Please design the shelf over a pallet truck's batteries. x is from the centreline, y back from the bumper, z from the floor. It slides in from the front.

- Side frames: inner faces x ±401, M6 screws from outside at y 195 and 425, z 738.
- Front: a steel trough 128 wide, its back at y 123, leaning back 4°. It is welded to the shelf first and goes in with it. Rear wall: y 525. Covers slope across the rear corners, from (±407, 482) to (±380, 530).
- Below: batteries to z 691, with leads rising at x ±300, y 172 to 245. Motor cables swing within x ±130, y 150 to 325.
- On top, at z 719: a 20 kg pump unit, M10 from below at (±36, 425), with a 19 mm hose port at (0, 478). A 14 kg electronics panel, M6 at (0, 364) and (±345, 364).
- M4: terminal blocks at x 200, 152, −146 and −196, y 124 and 232; speaker at (335, 392) and (335, 472).

300 a year.

The shelf spans 801 mm and is full of cable openings, so its edges must do the carrying. I fold it from 4 mm S235 with upturned flanges 38 mm high at the rear and both sides.

The pump unit sits near the rear flange. With the panel's weight also put at mid-span, 334 N gives 67 N m. The flange alone, 4 x 38² / 6 = 963 mm³, would see 70 MPa, under a third of the steel's yield strength.

The side flanges lie against the frames and hold clinch nuts for the M6 screws, because 4 mm is thin for a tapped M6 that is undone in service. The panel's feet get the same nuts. The M4 units are tapped directly, with over five turns.

The shelf is 801 mm wide over its flanges. At 802 mm it would fill the space between the frames exactly, which leaves no room for paint or for sliding it in. The screws draw the frames against it.

One central window passes the motor's cables. Two outer ones lie over the battery sockets, and a 40 mm slot clears the hose port. The motor's cables can swing right up to the central window's edges, and bare cut steel would chafe them, so all three windows are edged with rubber strip, glued on: at the end of their swing the cables touch rubber. The terminal blocks at x −146 and −196 stand only 3 and 5 mm from a window, so beside them the strip's upper lip is trimmed to 2 mm. A shallow notch fits the trough with 0.1 mm of gap, for welding.

The model, in build123d:

```python
"""Shelf. x and y are as in the brief; z starts at the shelf's underside, 715 above the floor."""

import math
from functools import cache
from build123d import *

FRAME_X = 401
WALL_T, WALL_HALF = 5, 372                  # back wall
SHELF_Z, SHELF_T = 715, 4
MAST_Y = 530
COVER_REAR = 480
PIVOT = (0, 65, 545)
TILLER_LEAN = 4
WELL_HALF = 60
WELL_T = 4
WELL_BACK = 42
PUMP_BOLTS = [(-36, 425), (36, 425)]
HOSE_Y = 478
PANEL_FEET = [(x, 364) for x in (-345, 0, 345)]
SHELF_SCREWS = [(195, 738), (425, 738)]
SPEAKER_AT = (335, 432)
SPEAKER_HOLES, WIRE_ENCODER_HOLES = ([(0, -y), (0, y)] for y in (40, 46))
BLOCKS = {  # the 48 V distribution blocks: place on the shelf, and rows of four terminals
    "pack plus": ((200, 178), 1),
    "switched plus": ((152, 178), 1),
    "drives plus": ((-146, 178), 1),
    "minus": ((-196, 178), 2),
}
BLOCK_HOLES = [(0, -54), (0, 54)]
CLEAR = {3: 3.4, 4: 4.5, 5: 5.5, 6: 6.6, 8: 9, 10: 11, 12: 13.5}
CLINCH_HOLE = 8.7                           # for M6 self-clinching nuts
CUT = Mode.SUBTRACT
Z = Vector(0, 0, 1)
SIDES = (1, -1)


def tan(angle):
    return math.tan(math.radians(angle))


def symmetric(points):
    """A closed outline from its right half."""
    return [*points, *((-p[0], *p[1:]) for p in reversed(points))]


def shifted(points, dx, dy):
    return [(x + dx, y + dy) for x, y in points]


BLOCK_SCREWS = [hole for place, _ in BLOCKS.values() for hole in shifted(BLOCK_HOLES, *place)]


def outline(points, mode=Mode.ADD):
    """A polygon; a third number rounds that corner."""
    with BuildSketch(mode=Mode.PRIVATE) as shape:
        Polygon(*[p[:2] for p in points], align=None)
        for p in points:
            if len(p) > 2 and p[2]:
                fillet(shape.vertices().sort_by_distance((p[0], p[1], 0))[0], p[2])
    add(shape.sketch, mode=mode)


def pad(x0, x1, y0, y1, radius=0, mode=Mode.ADD):
    with Locations(((x0 + x1) / 2, (y0 + y1) / 2)):
        if radius:
            RectangleRounded(abs(x1 - x0), abs(y1 - y0), radius, mode=mode)
        else:
            Rectangle(abs(x1 - x0), abs(y1 - y0), mode=mode)


def strip(points, thickness, radius):
    """The section of a folded sheet: one face runs through the points, the metal lies to its left, and radius is inside each bend."""
    ps = [Vector(*p[:2]) for p in points]
    ways = [(b - a).normalized() for a, b in zip(ps, ps[1:])]
    near, far = [], []
    for k, p in enumerate(ps):
        a, b = ways[max(k - 1, 0)], ways[min(k, len(ways) - 1)]
        q = p + Z.cross(a + b) * (thickness / (1 + a.dot(b)))
        turn, r = a.cross(b).Z, points[k][2] if len(points[k]) > 2 else radius
        bent = abs(turn) > 1e-6
        near.append((p.X, p.Y, bent * (r + thickness * (turn > 0))))
        far.append((q.X, q.Y, bent * (r + thickness * (turn < 0))))
    outline(near + far[::-1])


def block(x0, x1, y0, y1, z0, z1, radius=0, mode=Mode.ADD):
    """A box between these planes, with its upright edges rounded."""
    with BuildSketch(Plane.XY.offset(z0), mode=Mode.PRIVATE) as plan:
        pad(x0, x1, y0, y1, radius)
    extrude(plan.sketch, z1 - z0, dir=Z, mode=mode)


def bosses(plane, points, d, height, mode=Mode.ADD):
    with Locations(plane), Locations(*points):
        Cylinder(d / 2, height, align=(Align.CENTER, Align.CENTER, Align.MIN), mode=mode)


def drilled(plane, points, d, depth):
    """Plain holes, from the plane down into the piece."""
    bosses(plane.offset(-depth), points, d, depth, CUT)


def lying(z):
    return Plane.XY.offset(z)


def across(y):
    """Sketch axes x and z; it faces the bumper."""
    return Plane.XZ.offset(-y)


def along(x):
    """Sketch axes y and z; it faces right."""
    return Plane.YZ.offset(x)


def well_notch(z, thickness, gap):
    """Cuts the outline of the well, the brief's trough, out of a level plate."""
    back = PIVOT[1] + (WELL_BACK + WELL_T) / math.cos(math.radians(TILLER_LEAN)) + (z + thickness - PIVOT[2]) * tan(TILLER_LEAN)
    half = WELL_HALF + WELL_T + gap
    block(-half, half, 0, back + gap, 0, thickness, 2 * WELL_T, CUT)


@cache
def make_shelf():
    half = FRAME_X - 0.5                    # room for paint and for sliding in
    flat, rear = half - 2 * SHELF_T, MAST_Y - WALL_T - 3
    with BuildPart() as p:
        with BuildSketch():
            outline(symmetric([(flat, 108, 6), (flat, COVER_REAR), (WALL_HALF, rear - 2 * SHELF_T)]))
        extrude(amount=SHELF_T)
        with BuildSketch(along(-360)):      # this flange carries the pump unit
            strip([(rear - 20, 0), (rear, 0), (rear, 38)], SHELF_T, SHELF_T)
        extrude(amount=720)
        with BuildSketch(across(170)):
            strip([(-half, 38), (-half, 0), (half, 0), (half, 38)], SHELF_T, SHELF_T)
        extrude(amount=-280)
        well_notch(SHELF_Z, SHELF_T, 0.1)
        with BuildSketch():
            pad(-130, 130, 150, 325, 30)    # cable ways, edged with rubber strip
            for s in SIDES:
                pad(s * 225, s * 372, 150, 270, 20)
            pad(-20, 20, HOSE_Y - 18, HOSE_Y + 18, 17)
        extrude(amount=SHELF_T, mode=CUT)
        drilled(lying(SHELF_T), PUMP_BOLTS, CLEAR[10], SHELF_T)
        drilled(lying(SHELF_T), PANEL_FEET, CLINCH_HOLE, SHELF_T)
        drilled(lying(SHELF_T), shifted(SPEAKER_HOLES, *SPEAKER_AT) + BLOCK_SCREWS, 4, SHELF_T)
        drilled(along(FRAME_X), shifted(SHELF_SCREWS, 0, -SHELF_Z), CLINCH_HOLE, 2 * FRAME_X)
    return p.part


result = make_shelf()
```
